Fair in the right side of a main wheel below a pod. A mirrored half closes the left side, and the two meet on the wheel's middle plane.

Datum: axle centre; x aft, z up, y out from the middle plane. The tyre is 150 × 26 mm. The legs' outer faces stand at y = 21, the axle nut reaches 30 and the bolt's end 34. The nut needs a 13 mm socket from outside. Above, the pod's belly has an opening from x = −212 to 476, up to 40 each side, with its edge 119 above the axle beside the wheel. Below, a 3 mm floor panel closes the fairing. Its underside is 18 below the axle at x = 110 and rises aft by 4°.

Air load is about 15 N at 16 m/s. It meets grit, sun and frost. Eight a year.

This is a light cover, not a structure, so I form it from ASA, which stands sun well. The finished wall is 0.45 mm. The model draws it thinner at the top edge, down to about 0.3 mm some 30 mm from each end, so the buck is cut 0.45 mm inside the outer face, not to the drawn inner face. A router trims the raked bottom edge and cuts the axle hole.

The top edge is 670 mm long and 36 mm from the middle plane. It stands 135 above the axle, so beside the wheel it reaches 16 mm into the pod's opening and leaves only a narrow slit at its side. The bottom is shorter and narrower, 430 mm long and 33 mm out, but fuller in plan, which keeps room round the tyre near the toe.

Both ends lean in by 5% of the depth, so the part lifts off its buck sideways.

A 20 mm hole at the axle admits the socket and lets the bolt's end stand out about 3 mm. Widening the whole fairing for that one bolt would add drag.

The model, in build123d:

```python
"""Right wheel spat.

The origin lies 130 mm aft of the axle's centre, at its height: X aft, Y up, Z to the left, so this half lies at -Z.
WHEEL_X, AXLE, SPAT_X, SPAT_FLOOR_X and the heights in SPAT_ROWS are places in the aircraft, where the axle is at AXLE.
"""

import math
from build123d import *

BOND = 0.15                         # glue line between the two halves
POD_WALL = 0.45
ARCH_LEAN = 0.05
WHEEL_X = 120                       # the main wheel stands in the front of its spat instead of the middle, against nosing over
AXLE = (WHEEL_X, -435)
SPAT_ROWS = [(-453, 215, 33, 2.6), (-300, 335, 36, 1.9)]              # z, half length, half width, fullness
SPAT_RAKE = 4                       # its floor rises aft, and clears the runway by 45 when the tail is down
SPAT_X = 250
SPAT_FLOOR_X = 230
AXLE_HOLE = 20
UPRIGHT = Rot(90, 0, 0)             # turns a section level: its x runs aft, its y to the left
SPAT_FLOOR = Pos(SPAT_FLOOR_X - SPAT_X, SPAT_ROWS[0][0] - AXLE[1]) * Rot(0, 0, SPAT_RAKE)       # in a spat


def flat(points, plane=Plane.XY):
    return [plane.from_local_coords((p[0], p[1])) for p in points]


def band(outside, inside):
    """The section of a sheet between two runs of edges that go the same way."""
    return Face(Wire([*outside, Edge.make_line(outside[-1] @ 1, inside[-1] @ 1), *inside[::-1], Edge.make_line(inside[0] @ 0, outside[0] @ 0)]))


def arch(plane, low, high, height, middle, fullness=2):
    """Half a rounded section, standing on the plane's x axis from low to high; it leans in at its feet, for draft."""
    lean, points = ARCH_LEAN * height, []
    for k in range(13):
        turn = k * math.pi / 12
        rise = abs(math.sin(turn)) ** (2 / fullness) if 0 < k < 12 else 0
        half = middle - low if k < 6 else high - middle
        points.append((middle - (half - lean * rise) * math.copysign(abs(math.cos(turn)) ** (2 / fullness), math.cos(turn)), height * rise))
    ways = [(plane.x_dir * lean + plane.y_dir * way * height) * math.pi / 12 for way in (1, -1)]
    return Edge.make_spline(flat(points, plane), ways, parameters=list(range(13)), scale=False)


SEAM_FACE = Plane.XY.offset(BOND / 2)   # where a half shell is glued to its fellow


def spat_arch(k, depth=0, plane=None):
    """Round the floor (0) or the top (1)."""
    z, length, width, fullness = SPAT_ROWS[k]
    plane = plane or Plane((Pos(0, z - AXLE[1]) if k else SPAT_FLOOR) * UPRIGHT)
    return arch(plane, 1.3 * depth - length, length - 1.3 * depth, width - depth, 0, fullness)


def make_left_spat():
    with BuildPart() as spat:
        loft([band([spat_arch(k)], [spat_arch(k, POD_WALL)]) for k in (0, 1)], ruled=True)
        split(bisect_by=SEAM_FACE)
        with Locations((WHEEL_X - SPAT_X, 0)):
            Cylinder(AXLE_HOLE / 2, 200, mode=Mode.SUBTRACT)
    return spat.part


piece = make_left_spat()
about = Plane.XY

with BuildPart() as part:
    mirror(piece, about)

result = part.part
```
